Keep a 15 mm toothed belt from running off its pulley. One of these goes on each side of the belt, two per pulley, 3,200 a year.

The pulley's teeth are 30.75 mm across, and the back of the belt runs at 33.1 mm. Beside the teeth the pulley has a round seat, 26.4 mm across. From the tooth ends outward there is 1.2 mm of seat length for this part and whatever holds it.

Farther out, the housing's cover begins 1.6 mm from the tooth ends and the side walls are 39 mm apart. The pulley turns at 6,000 rpm, and the belt only leans lightly against the part. It must not cut the belt's edge where the belt comes in. The housing is dry and closed.

The load is light and the number is in the thousands, so this is a sheet ring: 0.8 mm galvanised DX51D, blanked in a compound die and then dished. Of the 1.2 mm of seat it leaves 0.4 mm for the pulley's rim to be rolled over it.

The bore is 26.6 mm, 0.2 mm over the seat, so it drops on. The ring is flat out to 31 mm, just past the 30.75 mm teeth, and so lies square against their ends. From there it flares away at 10°, which leads the belt in without a sharp edge.

The outside is 34 mm, which stands 0.45 mm beyond the belt's back. The flare brings the rim about 1.1 mm from the tooth ends, 0.5 mm short of the cover, and the side walls are 2.5 mm away.

The model, in build123d:

```python
"""Pulley flange."""

import math
from build123d import *

FLANGE_SEAT_D = 26.4
FLANGE_PLAY = 0.2
FLANGE_D = 34
FLANGE_T = 0.8
FLANGE_FLAT_D = 31
FLANGE_FLARE = 10  # degrees, leads the belt in


def flange_face(z):
    """A face of the flange, z from the one that guides the belt: flat, then flared."""
    flare = math.radians(FLANGE_FLARE)
    knee = FLANGE_FLAT_D / 2 - z * math.tan(flare / 2)
    return [((FLANGE_SEAT_D + FLANGE_PLAY) / 2, z), (knee, z), (FLANGE_D / 2, z + (FLANGE_D / 2 - knee) * math.tan(flare))]


with BuildPart() as flange:
    with BuildSketch(Plane.XZ):
        Polygon(*flange_face(0), *flange_face(FLANGE_T)[::-1], align=None)
    revolve(axis=Axis.Z)

result = flange.part
```
